At the front of a servo motor's stator, something must keep twelve coils of 0.25 mm wire off the iron and stop their end turns from sliding inward or outward during winding. Taking the stack's front face as zero and measuring outward, the stack has a 21.8 mm bore and twelve teeth 2.6 mm wide between radii 11.9 and 15.9 mm, with slot mouths of 1.35 mm whose film liners stand out 1.5 mm; the frame narrows to 35.5 mm from 0 to 1 mm, the front casting to 33.8 mm from 2 mm on, and its bearing boss begins at 5.1 mm. The wire needs 1.5 mm of distance to iron, the end turns build up to 2.2 mm high, and the winding runs at about 106 °C; 20,000 a year.

I mould one comb in flame-retardant PBT with 30% glass, which stands the winding's heat and is stiff enough for thin walls. Its plate copies the stack's teeth and slots, so the liners pass straight through, and it is 1.5 mm thick to give the distance from wire to iron.

Two cheeks on each tooth guide the wire. They are up to 0.9 mm thick and end 3.9 mm from the stack, just above the end turns at about 3.7 mm. The inner cheek is 4 mm wide and the outer 3.2 mm.

The plate is 35.2 mm across and passes the frame's narrow bore. Above it the outer cheeks are trimmed to a 33.4 mm circle, so they enter the casting. The bore is 22 mm, slightly back from the iron. A flat 0.5 mm deep on the rim takes the gate, so its stub cannot catch in the frame.

CAD program (CadQuery, mm):

```python
"""End insulator."""

from math import cos, radians, sin
import cadquery as cq

GATE_FLAT = 0.5  # on a moulded rim that enters a close bore; the gate's stub stays inside it
TEETH = 12
TOOTH_W, TOOTH_FROM, TOOTH_TO, SLOT_R = 2.6, 11.9, 15.9, 0.25
HALF_PITCH = 180 / TEETH
COMB_D, COMB_BORE, COMB_T, COMB_H, CHEEK_T, CHEEK_W = 35.2, 22, 1.5, 3.9, 0.9, (4, 3.2)
LINER_T = 0.125
NEEDLE_LANE = 1.1  # left between two coils, and between the liner's lips, for the winding needle
SLOT_MOUTH = NEEDLE_LANE + 2 * LINER_T
RESIN_NOSE_D = 33.4


def polar(r, angle):
    return r * cos(radians(angle)), r * sin(radians(angle))


def turned(point, angle):
    c, s = polar(1, angle)
    return point[0] * c - point[1] * s, point[0] * s + point[1] * c


def slot_corners(inner):
    """A slot on the x axis, from its mouth at radius inner."""
    flank, mouth = TOOTH_W / 2, SLOT_MOUTH / 2
    tip = (TOOTH_FROM * sin(radians(HALF_PITCH)) - mouth) / cos(radians(HALF_PITCH))
    half = [
        (inner, -mouth),
        *[turned(c, -HALF_PITCH) for c in ((TOOTH_FROM, tip), (TOOTH_FROM, flank), (TOOTH_TO, flank))],
    ]
    return [*half, (TOOTH_TO / cos(radians(HALF_PITCH)), 0), *[(x, -y) for x, y in reversed(half)]]


def stator_plate(outside, bore, thickness):
    # the corners at the mouth stay sharp
    slot = (
        cq.Workplane("XY")
        .polyline(slot_corners(bore / 2 - 1))
        .close()
        .extrude(thickness)
        .edges("|Z")
        .filter(lambda e: abs(abs(e.Center().y) - SLOT_MOUTH / 2) > 0.01)
        .fillet(SLOT_R)
        .val()
    )
    return (
        cq.Workplane("XY")
        .circle(outside / 2)
        .circle(bore / 2)
        .extrude(thickness)
        .polarArray(0, HALF_PITCH, 360, TEETH)
        .eachpoint(lambda loc: slot.moved(loc), combine="cut")
    )


def insulator(outside, cheek_width):
    """A plate with two cheeks on each tooth, which keep the end turns in place."""
    top = cq.Workplane("XY", origin=(0, 0, COMB_T))
    inner_cheeks = (
        top.polarArray(TOOTH_FROM - CHEEK_T / 2, 0, 360, TEETH)
        .rect(CHEEK_T, CHEEK_W[0])
        .extrude(COMB_H - COMB_T, combine=False)
    )
    outer_cheeks = (
        top.polarArray(TOOTH_TO + CHEEK_T / 2, 0, 360, TEETH)
        .rect(CHEEK_T, cheek_width)
        .extrude(COMB_H - COMB_T, combine=False)
        .intersect(cq.Workplane("XY").circle(outside / 2).extrude(COMB_H))
    )
    return stator_plate(COMB_D, COMB_BORE, COMB_T).union(inner_cheeks).union(outer_cheeks)


def make_end_insulator():
    gate = (
        cq.Workplane("YZ", origin=(COMB_D / 2 - GATE_FLAT, 0, 0))
        .rect(COMB_D, COMB_D)
        .extrude(2 * GATE_FLAT)
    )
    return insulator(RESIN_NOSE_D, CHEEK_W[1]).cut(gate)


result = make_end_insulator()
```
